Eighty dilution tubes, 8.5 mm in diameter, must stand upright in 8 columns and 10 rows where a pipetting needle can find them. This part guides them at two levels, 15.5 mm apart, above a solid base that carries their weight. Taking the middle of the rack as datum, the needle reaches 40 mm to the left and 53 mm to the front. Four M3 screws at x ±47.5 and y ±60.5 run through both levels, with spacers 7 mm in diameter between them. Neighbours on the deck leave 115 x 145 mm. Buffer and serum are spilt on the rack, and it is rinsed and wiped daily. Two go into each instrument, 300 a year.

The needle's reach sets the pitch. Eight columns at 11 mm put the outer tubes 38.5 mm from the middle, and ten rows put them at 49.5 mm, both inside the limits. The 9 mm holes give the tubes 0.5 mm of play and leave webs of 2 mm.

Sheet of 1.5 mm is enough, since the base takes the weight. Stainless 304 stands serum, buffer and daily rinsing without a coating that tubes would scrape off. Laser cutting makes all 84 holes in one go and needs no punch tool for 300 pieces. Tumbling takes the burrs off the edges that hands and tubes touch.

The outline is 106 x 132 mm with 4 mm corners. The screw holes are 3.4 mm, and their spacers stay about 6 mm clear of the nearest tube hole. One pattern serves both levels.

The part in build123d (millimetres):

```python
"""Dilution rack plate."""

from build123d import *

DILUTION_RACK = dict(at=(-233, 84), size=(106, 132), d=9, pitch=11, count=(8, 10), shift=0, bottles=[])
RACK_T = 1.5
BOTTLE_D = 30.5
CLEAR = {3: 3.4, 4: 4.5, 5: 5.5, 6: 6.6}
CUT = Mode.SUBTRACT


def about(middle, half):
    return middle - half, middle + half


def square(u, v, side, other=None):
    return [(a, b) for a in about(u, side / 2) for b in about(v, (other or side) / 2)]


def discs(spots, d, mode=CUT):
    with Locations(*spots):
        Circle(d / 2, mode=mode)


rack = DILUTION_RACK

with BuildPart() as plate:
    with BuildSketch():
        RectangleRounded(*rack["size"], 4)
        with Locations((rack["shift"], 0)), GridLocations(rack["pitch"], rack["pitch"], *rack["count"]):
            Circle(rack["d"] / 2, mode=CUT)
        if rack["bottles"]:
            discs(rack["bottles"], BOTTLE_D)
        discs(square(0, 0, rack["size"][0] - 11, rack["size"][1] - 11), CLEAR[3])
    extrude(amount=RACK_T)

result = plate.part
```
